Behind the thumb control of a handheld tool, a raised panel covers the end of the housing. A visible band is wanted that borders the panel's front edge and runs back along both flanks. Take x back from two locating holes, y from the middle and z up from the housing's seam.
- Housing surface: curved, 46 mm wide and 22 mm high above the seam near x = 2.
- Locating holes: 2.3 mm across, at x = 0, y = ±9.5.
- Openings for fixing: at x = 1.7 to 3.8, y = ±14.3, 3.6 mm wide. Each has a catch at its front side with the underside at z = 11.5. The outer surface there is at about z = 18.5.
- Panel edge: from a rounded point (radius 9 mm) at x = -1.6 back to x = 5.7, y = ±18, where the corner is rounded to a radius of 4 mm, then to x = 18.7, y = ±19, and from there straight outward.
- It bears only handling and wiping with 70% ethanol.
- It must fit without tools or glue. Yearly need: 5,000.

A thin, curved band that clips on without tools suits moulded ABS, which takes the shape in one shot and flexes in its hooks.

The band is 1.35 mm thick and lies 0.05 mm off the housing. It is about 4 mm wide at the middle and broadens down the flanks, where it ends 8.5 mm above the seam. A 0.2 mm gap separates it from the panel.

Two 2.2 mm pegs locate it in the housing's holes. Two hooks, 2.8 mm wide, reach through the openings, and their barbs point forward under the catches by about 0.7 mm. The pegs stop the band from sliding back, so the barbs cannot work free.

Each hook has about 7 mm of free length and is about 1.05 mm thick. Snapping in strains it by 1.5 × 1.05 × 0.68/7² = 2.2%, for a moment only. That matters because ABS under lasting strain can craze in ethanol.

The model, in build123d:

```python
"""Rear trim. Here x runs back from the tool's nose, so the two locating holes lie at x = 122.8; y and z start at the middle and the seam."""

import math
from functools import cache
from build123d import *

BODY = [(-4, 12.5, 12.5), (0.5, 14.5, 14.5), (9.5, 18, 17.5), (20, 21.5, 20.5), (31, 23.5, 22), (44, 24.5, 23),
        (62, 25.5, 23.5), (86, 26.5, 24), (98, 26.5, 24), (117, 24.5, 23), (125, 23, 22), (136, 21.5, 20),
        (141, 20, 18.5), (144.3, 16, 15), (146.5, 10, 9.5)]  # x, half width, half depth
DRAFT = 0.6
GAP = 0.05
TALL = 30
JOINT, SEAM = [(120.3, 0), (128.5, 18), (141.5, 19), (141.5, 27)], 0.2  # where trim and panel meet
TRIM, PANEL, PANEL_R = [(116.5, 0), (126, 27), (JOINT[-1][0] - SEAM, 27)], [*JOINT, (155, 27)], (9, 4)  # radii at the tip and the shoulders
TRIM_T = 1.4
TRIM_Z = 8.5
PEG_D = 2.2
PEG_Z = 17
TRIM_PEGS = [(122.8, 9.5), (122.8, -9.5)]
TRIM_HOOKS = [(124.6, 14.3, 11.5), (124.6, -14.3, 11.5)]
HOOK_W = 3
HOOK_T = 1.1
HOOK_BARB = 0.8


def stations(inset):
    """Evenly spaced rows of the body, set in from its outside."""
    line = Edge.make_spline([Vector(row) for row in BODY])
    for k in range(33):
        (x, w, h), (along, out, _) = line @ (k / 32), line % (k / 32)
        slope = math.atan2(out, along)
        yield x + inset * math.sin(slope), w - inset * math.cos(slope), h - inset * math.cos(slope)


@cache
def skin(inset):
    """Half of the flowing body, set in from its outside."""
    sections = []
    for x, w, h in stations(inset):
        full = 0.25 + 0.25 * (1 - math.cos(math.pi * min(max(x, 0) / 40, 1)))  # round at the nose, fuller behind
        poles = [(w, 0), (w - 0.02 * h, 0.8 * h), (full * w, 1.2 * h)]
        arc = Edge.make_bezier(*[(x - 0.015 * z, y, z) for y, z in poles + [(-y, z) for y, z in poles[::-1]]])
        sections.append(Wire([arc, Edge.make_line(arc @ 1, arc @ 0)]))
    return Solid.make_loft(sections)


def plan(half, corners=(), grow=0):
    """An outline that is symmetric about the x axis, with its first corners rounded, and grown all round."""
    with BuildSketch() as outline:
        Polygon(*(half + [(x, -y) for x, y in half[::-1] if y])[::-1], align=None)
        for corner, radius in zip(half, corners):
            fillet(outline.vertices().filter_by(lambda v: math.dist((v.X, abs(v.Y)), corner) < 0.01), radius)
        if grow:
            offset(amount=grow)
    return outline.face()


def prism(outline, z=0, top=TALL, taper=0):
    face = outline.face().moved(Pos(0, 0, z))
    return Solid.extrude_taper(face, (0, 0, top - z), taper) if taper else Solid.extrude(face, (0, 0, top - z))


def block(x, y, length, width, z=0, top=TALL, taper=0):
    return prism(Face.make_rect(length, width).moved(Pos(x, y)), z, top, taper)


def post(x, y, d, z=0, top=TALL, taper=0):
    """A round boss, peg or hole that is d across at z."""
    plane, lean = Plane.XY.shift_origin((x, y, 0)).offset(z), (top - z) * math.tan(math.radians(taper))
    return Solid.make_cone(d / 2, d / 2 - lean, top - z, plane) if taper else Solid.make_cylinder(d / 2, top - z, plane)


def across(points, width=2 * TALL, y=0):
    """A side view (x, z), drawn across the body."""
    return Solid.extrude(Face(Wire.make_polygon([(x, y - width / 2, z) for x, z in points])), (0, width, 0))


def hook(x, y, z):
    """A snap leg that hangs through the housing's wall; its barb points forward, under a catch."""
    side = [(0, 0), (-HOOK_BARB, 0), (-HOOK_BARB, -0.4), (0.1, -1.8), (HOOK_T - 0.15, -1.8), (HOOK_T + 0.1, 12), (0, 12)]
    return across([(x + dx, z + dz) for dx, dz in side], HOOK_W + 1, y) & block(x, y, 6, HOOK_W - 0.2, z - 2, taper=-DRAFT)


with BuildPart() as trim:
    add(skin(-TRIM_T) & prism(plan(TRIM, PANEL_R[:1]) - plan(PANEL, PANEL_R, SEAM + 0.01), TRIM_Z))
    add(skin(-GAP), mode=Mode.SUBTRACT)
    add([post(x, y, PEG_D, PEG_Z + 1.5) & skin(-TRIM_T / 2) for x, y in TRIM_PEGS])
    add([hook(*place) & skin(-TRIM_T / 2) for place in TRIM_HOOKS])

result = trim.part
```
